Floor panel of a quadcopter drone's body, used outdoors; 40 a year. Datum: body centre, x across, y aft, in mm.
- Four arm roots at (±139.8,±306.4), heading outward 30° from x. Back along each arm: M4 screws at 26 and 55, 4 mm dowels at 40.5, all 16 either side. Each root pushes or pulls 1.6 kN along its arm. The deck above sits on the same roots' dowels.
- M4 posts (±78;0,±150); M4 belly frame (±78,±55),(±83,±112).
- M3 walls (±94;-245,-150),(±101.5;-55,45,145,245),(0,±69;±215.5).
- M3 boards and dampers (±43,-281),(±33,-225),(±30;227,295),(±31;324,356).
- M3 nose (±69,-312); M3 tail (±77,327),(±54,376).
- Sockets with 16 mm barrels at (80,±178).
- Battery packs 130 wide on the centreline, under 20 x 1.5 straps at y ±45 and ±160.
- The nose's floor, 103.4 wide, reaches back to y -292.

This is a flat panel with many holes and a load in its own plane, so I laser-cut it from 6061-T6 sheet, 1.5 thick. If the screws slipped, two dowels would share 1.6 kN: 800 / (4 x 1.5) = 133 MPa in bearing, about half the alloy's yield.

The dowel holes are 4.2, and one of each pair is a slot 0.6 longer across the arm. Both panels sit on dowels in the same roots, and tight holes would fight over small errors of position. Both holes still stop the root along its arm. A laser's usual error of 0.1 would use up their play of 0.1 each side, so the laser leaves them undersize, and they are milled to size in one set-up and kept free of anodising; a reamer would follow the laser's holes.

The outline widens from 113.5 each side at the waist to 143 round the roots. A notch 104 wide, back to y -288, takes the nose's floor. Eight slots of 21.5 x 3 stand right at the packs' sides, so the straps also locate the packs sideways.

CAD program (FreeCAD, mm):

```python
"""Lower plate."""

import math

import FreeCAD as App
import Part
from FreeCAD import Vector

MOTOR_DIAGONAL = 1510
ARM_ANGLE = 30  # from the cross axis
ARM_L = 455  # hinge pin to rotor axis
CORNERS = [(-1, -1), (-1, 1), (1, 1), (1, -1)]  # rotors 1 to 4: front right, rear right, rear left, front left
MOTOR_XY = MOTOR_DIAGONAL / 2 / math.sqrt(2)
HINGE_X = MOTOR_XY - ARM_L * math.cos(math.radians(ARM_ANGLE))
HINGE_Y = MOTOR_XY - ARM_L * math.sin(math.radians(ARM_ANGLE))
CLEAR = {3: 3.4, 4: 4.5, 5: 5.5}  # ISO 273 medium
ROOT_WINDOW = (-40.5, 33, 22, 6.5)  # centre, length, width, corner radius
ROOT_SCREWS = [(x, y) for x in (-26, -55) for y in (-16, 16)]
ROOT_DOWELS = [(ROOT_WINDOW[0], y) for y in (-16, 16)]  # they locate the root, and back up the screws' grip on each plate: 3 kN, against 1.6 from the thrust's moment at 2 g
DOWEL_HOLE = 4.2
DOWEL_SLOT = 0.6
PLATE_T = 1.5
FRONT_Y = -321
TAIL_Y = 385
FLANK = [(113.5, 222), (137, 264), (143, 284), (122, -FRONT_Y)]  # from the waist round a root
TAIL = [(88, -FRONT_Y), (63, TAIL_Y)]
CHIN_W, CHIN_Y = 104, -288  # notch in the lower plate
PLATE_FILLET = 4
WALL_X = 110
FLANGE_SCREW = 8.5
FLANGE_HOLE = 3.6
WALL_SCREW_Y = (-55, 45, 145, 245)
WALL_EAR_Y = (-245, -150)
EAR_SCREW = 16
WALL_SCREWS = [(y, EAR_SCREW) for y in WALL_EAR_Y] + [(y, FLANGE_SCREW) for y in WALL_SCREW_Y]
BULKHEAD_Y = 207
BULKHEAD_SCREW_X = (-69, 0, 69)
STANDOFF_X = 78
STANDOFF_Y = (-150, 0, 150)
STANDOFFS = [(x, y) for y in STANDOFF_Y for x in (-STANDOFF_X, STANDOFF_X)]
PACK = (130, 191, 78)
STRAP_Y, STRAP_W, STRAP_T = (-160, -45, 45, 160), 20, 1.5
STRAP_SLOT = (STRAP_W + 1.5, 3)  # locates the pack sideways
PANEL_PLAY = 0.2
OUTLETS = [(80, -178), (80, 178)]  # payload power and payload data, in the belly
M12_SOCKET = (16, 15, 20, 4, 12, 9, 8.4)  # IEC 61076-2-101: panel thread and its length, flange and its height, coupling thread and its depth, insert
BELLY_SCREWS = [(x * u, y * v) for u, v in ((STANDOFF_X, 55), (83, 112)) for x, y in CORNERS]
NOSE_SCREWS = [(-69, -312), (69, -312)]
TAIL_SCREWS = [(x * u, v) for u, v in ((77, 327), (54, 376)) for x in (-1, 1)]
POWER_Y = -265
POWER_HOLES = [(x * u, v) for u, v in ((43, -16), (33, 40)) for x in (-1, 1)]
STOP_Y = 340
STOP_HOLES = [(x * 31, y * 16) for x, y in CORNERS]
TRAY_Y = 261
DAMPERS = [(x * 30, y * 34) for x, y in CORNERS]
ARM = [
    App.Placement(
        Vector(x * HINGE_X, y * HINGE_Y, 0),
        App.Rotation(Vector(0, 0, 1), math.degrees(math.atan2(y * math.sin(math.radians(ARM_ANGLE)), x * math.cos(math.radians(ARM_ANGLE))))),
    )
    for x, y in CORNERS
]


def plan(places, points):
    """The points of each place, seen from above."""
    spots = [place.multVec(Vector(x, y, 0)) for place in places for x, y in points]
    return [(p.x, p.y) for p in spots]


def moved(points, x, y):
    return [(u + x, v + y) for u, v in points]


ROOT_HOLES = plan(ARM, ROOT_SCREWS)
SPACERS = moved(POWER_HOLES, 0, POWER_Y) + moved(STOP_HOLES, 0, STOP_Y)
WALL_HOLES = [[(x * (WALL_X - inset), y) for y, inset in WALL_SCREWS] for x in (-1, 1)]
BULKHEAD_HOLES = [[(x, y * (BULKHEAD_Y + FLANGE_SCREW)) for x in BULKHEAD_SCREW_X] for y in (-1, 1)]
FLANGE_HOLES = [hole for holes in WALL_HOLES + BULKHEAD_HOLES for hole in holes]


def both_sides(half):
    """An outline from its +x half."""
    return [*half, *[(-x, y) for x, y in reversed(half)]]


def slot_cutter(x, y, length, width):
    """Cutter for a slot along y, of that overall length."""
    r = width / 2
    c = length / 2 - r
    z = -20
    a, b = Vector(x + r, y - c, z), Vector(x + r, y + c, z)
    d, e = Vector(x - r, y + c, z), Vector(x - r, y - c, z)
    wire = Part.Wire([
        Part.LineSegment(a, b).toShape(),
        Part.Arc(b, Vector(x, y + c + r, z), d).toShape(),
        Part.LineSegment(d, e).toShape(),
        Part.Arc(e, Vector(x, y - c - r, z), a).toShape(),
    ])
    return Part.Face(wire).extrude(Vector(0, 0, 40))


def plate_blank(front):
    outline = both_sides([*front, *[(x, -y) for x, y in reversed(FLANK)], *FLANK, *TAIL])
    points = [Vector(x, y, 0) for x, y in outline]
    blank = Part.Face(Part.makePolygon(points + points[:1])).extrude(Vector(0, 0, PLATE_T))
    upright = [e for e in blank.Edges if abs(e.CenterOfMass.z - PLATE_T / 2) < 0.01]
    return blank.makeFillet(PLATE_FILLET, upright)


LOWER_HOLES = {
    CLEAR[4]: ROOT_HOLES + STANDOFFS + BELLY_SCREWS,
    CLEAR[3]: SPACERS + moved(DAMPERS, 0, TRAY_Y) + NOSE_SCREWS + TAIL_SCREWS,
    FLANGE_HOLE: FLANGE_HOLES,
    M12_SOCKET[0] + PANEL_PLAY: OUTLETS,
    DOWEL_HOLE: plan(ARM, ROOT_DOWELS[:1]),
}


def drill_through(holes):
    """Cutters for {diameter: places} through a plate."""
    return [Part.makeCylinder(d / 2, 40, Vector(x, y, -20)) for d, places in holes.items() for x, y in places]


plate = plate_blank([(CHIN_W / 2, CHIN_Y), (CHIN_W / 2, FRONT_Y)])
dowel_slot = slot_cutter(*ROOT_DOWELS[1], DOWEL_SLOT + DOWEL_HOLE, DOWEL_HOLE)
cutters = [dowel_slot.transformed(arm.toMatrix()) for arm in ARM]
cutters += [slot_cutter(x * (PACK[0] + STRAP_T) / 2, y, *STRAP_SLOT) for x in (-1, 1) for y in STRAP_Y]
cutters += drill_through(LOWER_HOLES)

result = plate.cut(cutters)
Part.show(result)
```
